Nine lines run under a flat steel bracket on a robot's moving head. Below them are a fixed motor's cables, which they must never sag into. Your part holds them up.

The bracket is 45 mm wide. Counting from its right edge, it has one M3 thread at 25.25 mm. From the right the lines come in this order: 2.5, 6, 4, 2.5 and 6 mm, then the screw, then 4.5, 2.5, 4 and 4.5 mm. The 4 mm ones are air tubes, which mustn't be pinched shut.

Nothing may hang lower than 11 mm under the bracket. The head accelerates at 5 m/s² or more, and the lines tug lightly. Indoors, dry. 200 a year.

Nine lines of four sizes can't be held by a flat bar: it would rest on the 6 mm cables and leave the thin ones loose. Each line therefore gets its own groove, as wide as the line and 0.2 mm shallower, so all are meant to be nipped alike, and the air tubes stay open. Sintering scatters by some 0.3 mm, more than the nip, so a line may lie a little loose; its groove still holds it up.

The grooves lie side by side, with no walls between them, and add up to 36.5 mm. Two 1.5 mm end walls and a 5.5 mm post for the screw fill the bracket's 45 mm exactly. The post stands between the fifth and sixth lines, where the thread is.

The block is 9 mm high, which leaves 3.2 mm under the deepest groove and stays inside the 11 mm. The M3 head is countersunk, so nothing hangs below. Sintered PA12 gives all the grooves without a mould, which 200 small pieces a year wouldn't repay, and is kind to cable jackets.

The part in OpenSCAD (millimetres):

```openscad
// Cable clamp. Presses the head's lines against the bracket's underside, which is z = 0.
// The bracket's right edge is x = 10; the lines run along y.

$fn = 96;
eps = 0.01;

clear = 3.4;  // M3
sunk_head = 2.24;
y_bracket_x = [-35, 10];

// motor cables, signal cables, air tubes, single leads
power_d = 6;
cord = 4.5;
tube = 4;
lead_d = 2.5;
y_lanes = [
    lead_d,   // earth
    power_d,  // R power
    tube,     // air 1
    lead_d,   // R index
    power_d,  // Z power
    cord,     // Z encoder
    lead_d,   // Z index
    tube,     // air 2
    cord      // R encoder
];

// it holds the head's cables up
clamp = [9, 9];
clamp_y = 179;
clamp_wall = 1.5;
clamp_post = [5.5, 5];  // its post's width, and the lanes before it
clamp_nip = 0.2;
clamp_round = 1;
clamp_thread = 3;

left = y_bracket_x[0];
right = y_bracket_x[1];
long = clamp[0];
high = clamp[1];

// The width of the first n lanes.
function packed(n) = n == 0 ? 0 : packed(n - 1) + y_lanes[n - 1];

// The middle of lane k.
function lane_x(k) = right - clamp_wall - packed(k) - y_lanes[k] / 2
    - (k >= clamp_post[1] ? clamp_post[0] : 0);

clamp_screw = [right - clamp_wall - packed(clamp_post[1]) - clamp_post[0] / 2, clamp_y];

module outline() {
    hull() {
        translate([left, clamp_round - high])
            square([right - left, high - clamp_round]);
        for (x = [left + clamp_round, right - clamp_round])
            translate([x, clamp_round - high])
                circle(clamp_round);
    }
}

module section() {
    difference() {
        outline();
        for (k = [0 : len(y_lanes) - 1])
            translate([lane_x(k), 0])
                square([y_lanes[k], 2 * (y_lanes[k] - clamp_nip)], center = true);
    }
}

// A countersunk hole that goes up from z = 0.
module countersunk(size, depth) {
    r = clear / 2;
    head = sunk_head * size / 2;
    rotate_extrude()
        polygon([
            [0, -eps],
            [head + eps, -eps],
            [r, head - r],
            [r, depth + eps],
            [0, depth + eps]
        ]);
}

difference() {
    translate([0, clamp_y, 0])
        rotate([90, 0, 0])
            linear_extrude(height = long, center = true)
                section();
    translate([clamp_screw[0], clamp_screw[1], -high])
        countersunk(clamp_thread, high);
}
```
